A small wiper clears the window of an outdoor camera. This arm joins its hub to its blade. Datum: the hub's pivot and the window's outer face.

- Hub: flat top 11 mm above the window, reaching 17 mm from the pivot, with M3 threads at 6.5 and 13 mm.
- Blade: rocks on a pin in a bought clip, which is crimped on a strip 6 mm wide. The pin lies 51 mm from the pivot and 3.2 mm above the window, 4 mm below the strip's upper face.
- Press the blade on the glass with 1 to 2 N, with no further spring.
- It sweeps 75° and back, in rain and frost.
- One a robot, 200 a year.

With no separate spring allowed, the arm itself is a leaf spring. I cut it from 0.5 mm stainless 301 strip, 6 mm wide to suit the clip, with two 3.4 mm holes for the hub's screws.

It lies flat on the hub, then dips 8° from a knee 21 mm out. The clip sits 31 mm past the knee, which brings the pin down to 3.2 mm, and the strip runs 5 mm further so that the clip grips it fully.

To make the force, the shop bends the knee 3° more than it sits. That is 1.6 mm of spring at the clip, about 35 mm beyond the outer screw's head, which holds the strip down where the blade would lift it off the hub: 3 × 190,000 × 0.0625 × 1.6/35³ gives about 1.3 N. The strip sees some 190 MPa at the rim of that head, low for spring-hard 301. The corners are rounded, and the piece is tumbled before it is blackened.

CAD program (CadQuery, mm):

```python
"""Wiper arm. A leaf spring; it presses on the middle of the blade.
z = 0 lies on the hub's top, 11 above the window; y runs from the pivot toward the blade.
Drawn as it sits, with 8 degrees at the knee; the shop bends it to 11."""

from math import cos, radians, sin, tan
import cadquery as cq

CLEAR = {3: 3.4, 4: 4.5, 5: 5.5, 6: 6.6, 8: 9}
BEND_R = {0.5: 2, 1.5: 1.5, 2: 2, 3: 4, 4: 5, 6: 8}  # inside radius for each sheet thickness
ARM_T = 0.5
ARM_W = 6
ARM_KNEE = 21
ARM_DIP = 8
ARM_REACH = 31
ARM_SCREWS = [(0, 6.5), (0, 13)]

skin = BEND_R[ARM_T] + ARM_T
back = skin * tan(radians(ARM_DIP / 2))  # from the sharp corner to the start of the bend
length = ARM_REACH + 5 - back
dip = radians(ARM_DIP)

# The bent strip, seen from the side
arm = (
    cq.Workplane("YZ")
    .moveTo(2, 0)
    .lineTo(2, ARM_T)
    .lineTo(ARM_KNEE - back, ARM_T)
    .tangentArcPoint((ARM_KNEE + back * cos(dip), ARM_T - back * sin(dip)), relative=False)
    .polarLine(length, -ARM_DIP)
    .polarLine(ARM_T, -ARM_DIP - 90)
    .polarLine(length, 180 - ARM_DIP)
    .tangentArcPoint((ARM_KNEE - back, 0), relative=False)
    .close()
    .extrude(ARM_W / 2, both=True)
)

# Rounded ends
arm = arm.faces("<Y").edges("|Z").fillet(2)
arm = arm.faces(">Y").edges("not |X").fillet(1)

# Screw holes
screws = cq.Workplane("XY").pushPoints(ARM_SCREWS).circle(CLEAR[3] / 2).extrude(ARM_T)
result = arm.cut(screws)
```
